Each of a wheelchair's two climbing tracks swings through 38 degrees on a fixed steel sleeve 16.95 mm in diameter, and this part is the bearing between that sleeve and a 22 mm hole in a stainless side plate only 2 mm thick. A fixed face stands 2 mm outside the plate and must stop the track from moving sideways without metal rubbing on the plate, while inside the plate there is 4.2 mm before a collar. The swing is slow, the air is dry and dusty, and the more heavily loaded side carries up to 5,800 N; with two plates to a track, four are needed a year.

A slow swing under a high load suits a plain bush, and there is no room for a rolling bearing. Phosphor bronze stands the pressure and some dust as long as it is greased, and four pieces are quickly turned from bar. It doesn't lubricate itself: grease the bore and the flange at assembly, and again whenever the track is serviced.

- **Bore 17.03:** 0.08 over the sleeve before the bush is pressed in. The press closes the bore by up to about 0.05, which leaves at least 0.03 of running clearance, enough for a slow swing.
- **Length 7.5:** the 2 mm plate alone would be a knife edge. Less the chamfers, 6.5 mm bears: 5,800 / (17 x 6.5) = 52 N/mm².
- **Outside 22.05:** a press of 0.05 in the plate's hole. The plate's edge then sees 5,800 / (22 x 2) = 132 N/mm², and nothing turns on it.
- **Flange 26 x 1.5:** it lies against the plate's outside and leaves 0.5 to the fixed face, so side loads meet bronze.
- **Body 6 long:** it stands 4 inside the plate, 0.2 short of the collar.

CAD program (build123d, mm):

```python
"""Pivot bush. Z = 0 is the flange's outer face, 1.5 outside the side plate; Z runs inward through the plate."""

from math import acos, sin, tan
from build123d import *

CHAMFER = 0.5
BUSH_D, BUSH_FLANGE, BUSH_L = 22, 1.5, 7.5
PIVOT_BUSH = ([(26, BUSH_FLANGE), (BUSH_D + 0.05, BUSH_L - BUSH_FLANGE)], [(17.03, BUSH_L)])


def outline(points):
    """The face through (x, y) or (x, y, corner radius)."""
    corners = []
    for k, p in enumerate(points):
        here, before, after = (Vector(q[:2]) for q in (p, points[k - 1], points[(k + 1) % len(points)]))
        if len(p) == 2:
            corners.append((here,))
            continue
        a, b = (before - here).normalized(), (after - here).normalized()
        half = acos(a.dot(b)) / 2
        corners.append((here + a * (p[2] / tan(half)), here + (a + b).normalized() * (p[2] / sin(half) - p[2]), here + b * (p[2] / tan(half))))
    edges = []
    for corner, following in zip(corners, corners[1:] + corners[:1]):
        edges += [Edge.make_three_point_arc(*corner)] if len(corner) == 3 else []
        edges += [Edge.make_line(corner[-1], following[0])] if (corner[-1] - following[0]).length > 1e-6 else []
    face = Face(Wire(edges))
    return face if face.normal_at().Z > 0 else -face


def stepped(steps, way):
    """(radius, z) along a turned outside (way 1) or bore (way -1), with a lead-in chamfer on each end and shoulder."""
    points, z = [], 0
    rim = [-way * 1e3, *(d for d, _ in steps), -way * 1e3]
    groove = [False, *(way * (rim[k] - rim[k + 1]) > 0 < way * (rim[k + 2] - rim[k + 1]) for k in range(len(steps))), False]
    for k, (d, length) in enumerate(steps):
        r, first, last = d / 2, (way * (d - rim[k]) > 4 * CHAMFER and not groove[k]), (way * (d - rim[k + 2]) > 4 * CHAMFER and not groove[k + 2])
        size = min(CHAMFER, length / 4)
        points += [(r - way * size, z), (r, z + size)] if first else [(r, z)]
        z += length
        points += [(r, z - size), (r - way * size, z)] if last else [(r, z)]
    return points


def length_of(steps):
    return sum(length for _, length in steps)


def half_section(steps, bores=()):
    """The face that a turned piece is revolved from."""
    inside = stepped(bores, -1) if bores else [(0, 0), (0, length_of(steps))]
    return Plane.XZ * outline(stepped(steps, 1) + inside[::-1])


def turned(steps, bores=()):
    with BuildPart() as piece:
        revolve(half_section(steps, bores), Axis.Z)
    return piece.part


result = turned(*PIVOT_BUSH)
```
